To offset a crusher's eccentric jaw, each 1500 mm wheel carries a heavy weight behind its web and this lighter one in front, which should add about 7 kg m and so pulls outward with 7 × 26.2² = 4.8 kN at 250 rpm. It lies on the web's flat outer face, where three 33 mm holes, shared by both weights, stand in a straight row 616 mm from the wheel's axis at 148 mm pitch; the rim's inside is at 671 mm radius there, with a 15 mm fillet at its foot, and the hollow is 115 mm deep. The wheel's round openings reach to 465 mm from the axis, measured square to that row, and stay free, the machine stands outdoors, and 80 pieces a year are wanted.

Metal counts most where its radius is largest, so the weight is a flat segment tucked under the rim. Its outer edge has a 664 mm radius and its inner edge is a straight chord 572 mm from the axis. That puts its centre of mass at about 609 mm, and 12 kg gives 12 × 0.609 = 7.3 kg m.

I flame cut it from 40 mm S355 plate. The outline needs no accuracy, and at 80 a year a pattern would bring nothing. The ends are cut off square at 305 mm each side, where the segment would otherwise run out into points less than 18 mm high.

The edge against the web has an 8 mm bevel. Without it the corner would sit on the rim's fillet and the weight wouldn't lie flat. Three 33 mm holes match the web's, with about 14 mm of metal or more outside them above the bevel. At 40 mm thick it leaves 75 mm of the hollow for the bolt heads.

The model, in CadQuery:

```python
"""Counterweight."""

import cadquery as cq

WEIGHT_R, WEIGHT_BEVEL = 664, 8
WEIGHT = dict(chord=572, half=305, thickness=40)
WEIGHT_BOLTS = [(x, -616) for x in (-148, 0, 148)]
CLEAR = {8: 9, 12: 13.5, 16: 17.5, 20: 22, 24: 26, 30: 33, 36: 39, 48: 52}


def weight_segment(chord, half, thickness):
    """A segment about the wheel's axis; z = 0 lies on the web, and is bevelled to clear the fillet under the rim."""
    segment = cq.Workplane("XY", origin=(0, -chord - WEIGHT_R, 0)).box(
        2 * half, WEIGHT_R, thickness, centered=(True, False, False)
    )
    return (
        cq.Workplane("XY")
        .circle(WEIGHT_R)
        .extrude(thickness)
        .faces("<Z")
        .edges()
        .chamfer(WEIGHT_BEVEL)
        .intersect(segment)
        .faces(">Z")
        .workplane(origin=(0, 0, thickness))
        .pushPoints(WEIGHT_BOLTS)
        .hole(CLEAR[30])
    )


result = weight_segment(**WEIGHT)
```
